- Holds the swivel stem of a mower's front caster. The stem turns freely and drops 6 mm when the nose is lifted.
- Heights are above the lawn, on the swivel axis.
- Stem: 10 mm. Its 18 mm collar lies under the lower bush at 76; a clip on it sits at 111 when loaded.
- Two plain bushes, 10 x 12 x 7, each with a 1 mm flange outside.
- Plastic nose bracket: a flat ring at 80, 53 mm across, with an 18.2 mm hole from 90.5 to 94. Three bosses for 3.5 mm screws, driven from below, lie on a 42 mm circle, the first 65° from ahead.
- Worst load: the caster meets a kerb at full thrust, 94 N at height 30.
- Rain, mud and fertiliser. 4,000 a year.

The kerb load sets the length. It acts 49.5 mm below the lower bush's middle, so the bushes need distance between them. A housing from 77 to 104 puts their middles 22 mm apart. The upper bush then takes 94 x 49.5 / 22 = 211 N and the lower one 305 N, or 4.4 MPa on 10 x 7 mm, light for a plain bush. The top at 104 also leaves the clip its 6 mm drop above the bush's flange.

It is turned from free-cutting steel. The 12 mm bore is reamed straight through, so both bushes line up. A zinc-flake coat protects it and tightens the seats.

The 18 mm barrel centres in the bracket's hole. A flange, 54 mm across and 3 mm thick, spreads the load on the plastic. The kerb load tips it about the flange's rear edge: 94 x 50 / (2 x 37) is about 65 N on each of the two front screws.

The model, in FreeCAD:

```python
"""Caster housing."""

import math

import FreeCAD as App
import Part
from FreeCAD import Vector

HOUSING_Z = 77
HOUSING_TOP = 104
HOUSING_R = 27
HOUSING_BOLT_R = 21
NOSE_RIB_Z = 80


def turned(points):
    """A section (r, z), revolved about z."""
    corners = [Vector(r, 0, z) for r, z in points]
    face = Part.Face(Part.makePolygon(corners + corners[:1]))
    return face.revolve(Vector(0, 0, 0), Vector(0, 0, 1), 360)


HOUSING = [(8.5, HOUSING_TOP), (9, HOUSING_TOP - 0.5), (9, NOSE_RIB_Z), (HOUSING_R, NOSE_RIB_Z), (HOUSING_R, HOUSING_Z)]

housing = turned([(6, HOUSING_TOP), *HOUSING, (6, HOUSING_Z)])
holes = []
for i in range(3):
    angle = math.radians(65 + i * 120)
    base = Vector(HOUSING_BOLT_R * math.cos(angle), HOUSING_BOLT_R * math.sin(angle), HOUSING_Z - 1)
    holes.append(Part.makeCylinder(1.9, NOSE_RIB_Z - HOUSING_Z + 2, base))

result = housing.cut(holes)
Part.show(result)
```
